- The part trips inductive limit sensors at both ends of a machine axis. One serves each of three axes, so 900 are needed a year.
- Datum: midway between two M3 tapped holes, 10 apart along the travel. On two axes they lie in the middle of an 8 mm wide plate edge, on the third in a wider flat face. On one of the two, the next axis's base is bolted to the plate's face afterwards and rises past the edge, 4 from the screw line.
- The sensors' sensing ends begin 30 from the screw line, square to the travel. Their faces lie 1 below the mounting surface.
- The flag should cover at least 10 of each sensor's length.
- The sensors' own screw heads stand up from 49 outward and must be missed.
- A sensor trips when the flag's edge is 5 short of its middle. At the trip point that middle is 16 from the datum, on either side.
- Trip points need about 1 mm of adjustment each way. The sensors have slots of their own, which shift each of them 1 each way along the travel.
- Metal dust, no load, up to 250 mm/s.

Inductive sensors see steel at their full range, so the flag is 1.5 mm DC01, laser-cut flat. At 45.5 long it fits the tumbler, which takes off the burr, and it is then blackened.

The width follows from the trip points: 2 x (16 - 5) = 22 mm, the same for both directions. From the screw line the flag runs 3.5 back and 42 forward. It covers 12 of the sensor and stays 7 short of the sensor's screw heads. Running 4 back, flush with the narrow plate edges, would leave no gap to the base that is bolted to one plate's face: with 0.2 of play in its slots, the flag could stand proud and hold that base off its seat. At 3.5 back the gap is 0.5, and 0.3 of it is left when the flag sits 0.2 back.

Two slots, 3.4 wide with 3 mm between their end centres, lie along the travel. They let the flag shift 1.5 each way before its screws are tightened. This moves both trip points together; the distance between them is set at the sensors' own slots. Being symmetrical, it fits with either face up.

CAD program (CadQuery, mm):

```python
"""Sensor flag."""

import cadquery as cq

SHEET = 1.5  # thickness
CLEAR = {3: 3.4, 4: 4.5, 5: 5.5, 6: 6.6, 8: 9}  # ISO 273, medium


def grid(us, vs):
    return [(u, v) for u in us for v in vs]


def both(offset, middle=0):
    return (middle - offset, middle + offset)


FLAG = (22, 45.5)
FLAG_SCREWS = grid(both(5), [0])
FLAG_SETTING = 3
FLAG_BACK = 3.5  # from the screw line; the next axis's base rises at 4


def long_holes(places, d, travel, depth):
    """Slots along x, from z = 0 upward."""
    return cq.Workplane("XY").pushPoints(places).slot2D(travel + d, d).extrude(depth)


flag = (
    cq.Workplane("XY")
    .center(0, FLAG[1] / 2 - FLAG_BACK)
    .rect(*FLAG)
    .extrude(SHEET)
    .edges("|Z")
    .fillet(2)
    .cut(long_holes(FLAG_SCREWS, CLEAR[3], FLAG_SETTING, SHEET))
)

result = flag
```
